A vehicle's front panel, 3 mm ABS, has a slot of 280 x 14 mm that weakens it. We want a piece behind the slot that stiffens the panel and also takes its two fixing screws.

Datum: slot centre, on the panel's inner face. Metal arms wait 10 mm behind that face, with M4 threads at 128 mm to the left and right, level with the slot. The screws come in through the slot's ends; their heads are 7.6 mm across and must not stand out of the panel.

A scanner's centre lies 33 mm behind the face, and its view through the slot must stay open to 70° on each side.

Free room ends 144 mm to each side and 14 mm above. Someone may pull at the panel with 50 N. One per vehicle, 200 a year.

The piece is a frame that fills the 10 mm between panel and arms, so tightening the screws clamps solid material and cannot bend the panel. I mill it from 10 mm ABS sheet, which bonds well to the ABS panel, with a 6 mm cutter that fits the window's 4 mm corners, and drill the screw holes. It must not be laser-cut: ABS this thick melts and chars, and its fumes are poisonous.

Outside it measures 286 x 24 mm, 5 mm more than the slot above and below for the bond. That keeps 1 mm from its neighbours at the sides and 2 mm above.

The window is as high as the slot but only 236 mm wide. Behind each end of the slot this leaves a land 22 mm long, where a screw head rests sunk below the panel's surface. The 4.5 mm holes are at ±128 mm.

The view stays open: 118 mm at a distance of 33 mm is 74° to each side.

The model, in build123d:

```python
"""Slot liner. It stiffens the slot from behind, and its ends take the panel's two screws"""

from build123d import *

RIB_T = 10
SLOT_H = 14
LINER, LINER_WINDOW, PANEL_SCREW_X = (286, 24), 236, 128  # the front panel comes off for the electrics, by two screws in the ends of its slot
CLEAR = {3: 3.4, 4: 4.5, 5: 5.5, 6: 6.6, 8: 9}

with BuildPart() as liner:
    with BuildSketch():
        RectangleRounded(*LINER, 6)
        RectangleRounded(LINER_WINDOW, SLOT_H, 4, mode=Mode.SUBTRACT)
    extrude(amount=RIB_T)
    with Locations((-PANEL_SCREW_X, 0), (PANEL_SCREW_X, 0)):
        Hole(CLEAR[4] / 2)

result = liner.part
```
